A rigid oil line joins a lock valve's pad to the far end of the hydraulic cylinder it sits on, in a crawler's centre box, and 240 are needed a year. With the barrel's axis and the pad's middle as datums, the line starts in a socket of 8.1 mm diameter and 8 mm depth in the pad's end face, 45 mm along and 45 mm above the axis, and ends 143 mm along in a like socket in the top of the 60 mm barrel, whose floor is 26.7 mm above the axis. It carries up to 220 bar and about 3.5 L/min, and the valve's hexagons above it reach down to 53 mm.

Both sockets lie in one plane, so a single right-angle bend joins them. I use steel hydraulic tube, 8 x 1.5 mm, in S235, which bends cold and brazes well. At 220 bar the wall sees 22 x 8 / (2 x 1.5) = 59 MPa. The 5 mm bore keeps the oil at about 3 m/s.

The bend has a radius of 12 mm on the centreline. That leaves 6 mm of straight tube at the barrel: 3 mm in the socket and 3 mm outside it, where the braze can form a fillet. The long leg keeps the pad socket's height, 11 mm clear of the barrel and 4 mm below the valve's hexagons.

Screwed fittings would not go into that space, and brazed joints cannot work loose. The line can then only be replaced with a torch.

The part in FreeCAD (millimetres):

```python
"""Long tube."""

import FreeCAD as App
import Part
from FreeCAD import Vector

STROKE = 200
EYE_R = 25
CAP_T = 6
CAP_SPIGOT_L = 4
PISTON_L = 25
GLAND_IN = 22
BARREL_FROM = EYE_R + CAP_T
BARREL_L = CAP_SPIGOT_L + PISTON_L + STROKE + GLAND_IN
BARREL_PORTS = (CAP_SPIGOT_L + 4, BARREL_L - GLAND_IN - 4)
VALVE_AT = 113
VALVE_L = 90
TUBE_D = 8
TUBE_WALL = 1.5
TUBE_R = 12
TUBE_Z = 45
TUBE_SOCKET_L = 8
TUBE_END_Z = 26.8
TUBE_REACHES = [abs(BARREL_FROM + z - VALVE_AT) for z in BARREL_PORTS]
reach = TUBE_REACHES[1]

start = VALVE_L / 2 - TUBE_SOCKET_L


def disc(radius):
    circle = Part.Circle(Vector(start, 0, TUBE_Z), Vector(1, 0, 0), radius)
    return Part.Face(Part.Wire(circle.toShape()))


section = disc(TUBE_D / 2).cut(disc(TUBE_D / 2 - TUBE_WALL)).Faces[0]

bend_centre = Vector(reach - TUBE_R, 0, TUBE_Z - TUBE_R)
bend_start = section.translated(Vector(bend_centre.x - start, 0, 0))
bend_end = bend_start.rotated(bend_centre, Vector(0, 1, 0), 90)

run = section.extrude(Vector(bend_centre.x - start, 0, 0))
bend = bend_start.revolve(bend_centre, Vector(0, 1, 0), 90)
drop = bend_end.extrude(Vector(0, 0, TUBE_END_Z - bend_centre.z))
tube = run.multiFuse([bend, drop]).removeSplitter()

result = tube
Part.show(result)
```
